- Connects a customer's vacuum line to the top of a vacuum pump.
- Datum: the pump's flat top face, z = 0, with z up.
- Upper end: KF25 to ISO 2861. Rim 40 across and 3 thick, back at 15°, recess 26.2 × 2.5, tube 28 at most under the rim.
- Lower end: tapped hole M33 × 1.5, threaded 15 deep, with a step at z = −18. On the step lies the rim of a gauze cup, 31 across and 1 thick; it must stay in place but not be crushed.
- A 35.5 × 3 O-ring lies in a groove in the top face, between diameters 35.5 and 43.5. This part closes it.
- Users unscrew it with a spanner to wash the gauze.
- Vacuum inside, 1 bar outside; air, water vapour, oil mist.
- 3,000 a year.

Water vapour and repeated clamping call for a face that neither rusts nor dents, so this is 304 stainless. Everything but the spanner flats is round, so it is turned from bar.

A collar of 46 × 2 covers the O-ring groove and seats metal to metal on the pump. That fixes the depth: the shank ends at z = −16.7, which leaves 0.3 mm over the gauze's rim. The gauze can't escape and isn't squeezed.

The bore is 24, which leaves a 2 mm wall in the 28 mm neck. At 1 bar the hoop stress there is 0.1 × 13 / 2, under 1 MPa.

Two flats, 32 apart, are milled on a 36 mm boss between collar and neck, below the clamp. The thread has a relief under the collar so that it screws fully home. Edges that a hand meets are broken 0.3. The flats cut through the boss's turned break, which alone would leave 15 mm of sharp edge at the top of each, so these two edges get a 0.3 break of their own.

The model, in FreeCAD:

```python
"""Inlet."""

import math
import FreeCAD as App
import Part
from FreeCAD import Vector

EDGE_BREAK = 0.3  # on cut edges that a hand meets
INLET_H = 18
INLET_DEEP = 18


def turned(profile):
    """A profile of (radius, height) revolved about the Z axis."""
    points = [Vector(r, 0, z) for r, z in profile]
    face = Part.Face(Part.makePolygon(points + points[:1]))
    return face.revolve(Vector(0, 0, 0), Vector(0, 0, 1), 360)


KF_D, KF_RIM, KF_SLOPE, KF_NECK, KF_RECESS, KF_DEEP, INLET_BORE = 40, 3, 15, 28, 26.2, 2.5, 24
KF_BACK = INLET_H - KF_RIM - (KF_D - KF_NECK) / 2 * math.tan(math.radians(KF_SLOPE))
INLET_END, INLET_FLATS, INLET_COLLAR, INLET_BOSS = 1.3 - INLET_DEEP, 32, 2, 8  # the collar seats before the end meets the filter
INLET_SHANK = [(14.5, INLET_END), (15, INLET_END + 0.5), (15, -14), (16.5, -12.5), (16.5, -4.5), (15.3, -3.3), (15.3, 0), (23, 0), (23, INLET_COLLAR)]
INLET_NECK = [(18, INLET_COLLAR), (18, INLET_BOSS), (KF_NECK / 2, INLET_BOSS), (KF_NECK / 2, KF_BACK), (KF_D / 2, INLET_H - KF_RIM), (KF_D / 2, INLET_H)]
INLET_INSIDE = [(KF_RECESS / 2, INLET_H), (KF_RECESS / 2, INLET_H - KF_DEEP), (INLET_BORE / 2, INLET_H - KF_DEEP), (INLET_BORE / 2, INLET_END)]

inlet = turned(INLET_SHANK + INLET_NECK + INLET_INSIDE)
corners = [*INLET_SHANK[-2:], INLET_NECK[1], *INLET_NECK[-2:], INLET_INSIDE[0]]
circles = [e for e in inlet.Edges if isinstance(e.Curve, Part.Circle)]
inlet = inlet.makeChamfer(EDGE_BREAK, [e for e in circles for r, z in corners if abs(e.Curve.Radius - r) + abs(e.Curve.Center.z - z) < 0.01])
half = INLET_FLATS / 2
flat = [(half, INLET_COLLAR), (half, INLET_BOSS - EDGE_BREAK), (half - EDGE_BREAK - 1, INLET_BOSS + 1),  # this slope breaks the flat's upper edge
        (half + 6, INLET_BOSS + 1), (half + 6, INLET_COLLAR)]
for s in (-1, 1):
    points = [Vector(-20, s * y, z) for y, z in flat]
    inlet = inlet.cut(Part.Face(Part.makePolygon(points + points[:1])).extrude(Vector(40, 0, 0)))

result = inlet.removeSplitter()
Part.show(result)
```
